When a pool robot's pump stops, dirt must not fall back out of its basket. Design the non-return flap on the basket's inlet.

It lies on a flat land. Measured from a row of five 3.4 mm holes, the opening begins 3.9 mm behind the row and ends at 24.3 mm, and is 166 mm long. The land reaches from 5 mm ahead of the row to 28.7 mm behind it, and 89 mm to each side of the middle. The holes are 38 mm apart, centred, in a wall 2 mm thick, and can be reached from both sides. Under the wall there is free room to 3.1 mm ahead of the row and 21 mm down.

Water comes up from below at 3.2 l/s and should swing the flap open by about 60°. It must close by itself. Leaves and grit pass it, the water is chlorinated or salt, and owners rinse it with a hose. It should be replaceable without tools. We need 30,000 a year.

A hinge with a pin would jam with sand, so the flap is one piece of silicone that bends. Silicone keeps its spring in chlorinated water and sun.

At 3.2 l/s the water passes the opening at 0.94 m/s and pushes with about 1.5 N, or some 15 N mm about the bend. A sheet 1.2 mm thick needs only around 3 N mm to bend by 60°, so it opens easily and still returns when the flow stops.

The flap covers 32.3 x 176 mm. It overlaps the opening by 4.2 mm at the free edge and 5 mm at each end, so it cannot be sucked through, and it stays within the land.

Five pegs are moulded on. They fill the 3.4 mm holes, and behind the 2 mm wall each has a tapered head 4.8 mm across. They are pulled through by hand, each by a tail on its tip, 2 mm thick and 12 mm long. Without the tail there would be nothing to pull: when a head meets its hole, its tip reaches only 1 mm into the 2 mm wall, and a soft peg that is pushed swells and jams. With it, some 11 mm stands out below the wall to grip. The tail can stay on, as it ends 14.6 mm under the wall, where 21 mm is free. Pressed in a two-part mould, the soft heads strip out without slides.

The model, in build123d:

```python
"""Inlet flap. It lies on z = 0, with its pegs below; the inflow lifts it."""

from math import atan2, cos, radians, tan
from build123d import *

INLET_W = 25
INLET_L = 170
BASKET_WALL = 2


def slope(angle):
    return tan(radians(angle))


def outline(corners, grow=0):
    """A face through (x, y, corner radius) points that run anticlockwise, grown outward by grow."""
    points = [Vector(c[0], c[1]) for c in corners]
    bends = []
    for k, corner in enumerate(corners):
        come, go = (points[k] - points[k - 1]).normalized(), (points[(k + 1) % len(points)] - points[k]).normalized()
        turn = atan2(come.cross(go).Z, come.dot(go))
        out = Vector(come.Y + go.Y, -come.X - go.X).normalized()
        tip = points[k] + out * (grow / cos(turn / 2))
        if len(corner) < 3 or not corner[2]:
            bends.append([tip])
            continue
        hand = 1 if turn > 0 else -1
        r = max(corner[2] + hand * grow, 0.3)
        run = r * tan(abs(turn) / 2)
        bends.append([tip - come * run, tip - out * (hand * r * (1 / cos(turn / 2) - 1)), tip + go * run])
    edges = []
    for bend, after in zip(bends, bends[1:] + bends[:1]):
        edges += [Edge.make_three_point_arc(*bend)] if len(bend) == 3 else []
        edges.append(Edge.make_line(bend[-1], after[0]))
    return Face(Wire(edges))


def rect(x0, x1, y0, y1, r=0):
    (x0, x1), (y0, y1) = sorted((x0, x1)), sorted((y0, y1))
    return [(x0, y0, r), (x1, y0, r), (x1, y1, r), (x0, y1, r)]


def between(faces, heights, on=Plane.XY):
    return Solid.make_loft([on.offset(h).location * f.outer_wire() for f, h in zip(faces, heights)], ruled=True)


def pad(corners, z0, z1, draft=0, grow=0, on=Plane.XY, mode=Mode.ADD):
    """An outline extruded from z0 to z1; it narrows toward z1 by its draft."""
    if draft:
        add(between([outline(corners, grow), outline(corners, grow - abs(z1 - z0) * slope(draft))], (z0, z1), on), mode=mode)
    else:
        add(Solid.extrude(on.offset(z0).location * outline(corners, grow), on.z_dir * (z1 - z0)), mode=mode)


def turned(profile, on=Plane.XY, mode=Mode.ADD):
    """A (radius, height, corner radius) profile revolved about the plane's normal."""
    add(on.location * Solid.revolve(Plane.XZ.location * outline(profile), 360, Axis.Z), mode=mode)


PEG_D = 3.4
FLAP_T = 1.2
TAIL_L = 12  # some 11 stands out below the wall when a peg's head meets its hole


def pegs(grip):
    """Pull-through pegs on z = 0, for a wall of that thickness, each with a tail to pull it by."""
    r = PEG_D / 2
    turned([(0, -0.5), (r, -0.5), (r, grip), (r + 0.7, grip), (r + 0.7, grip + 0.6), (1, grip + 2.6), (1, grip + 2.6 + TAIL_L), (0, grip + 2.6 + TAIL_L)])


THROAT_PEGS = [k * 38 for k in range(-2, 3)]
FLAP_L = INLET_W + 3.5

with BuildPart() as flap:
    pad(rect(-3.8, FLAP_L, -INLET_L / 2 - 3, INLET_L / 2 + 3, 3), 0, FLAP_T)
    for y in THROAT_PEGS:
        with Locations(Location((0, y), (180, 0, 0))):
            pegs(BASKET_WALL)

result = flap.solid()
```
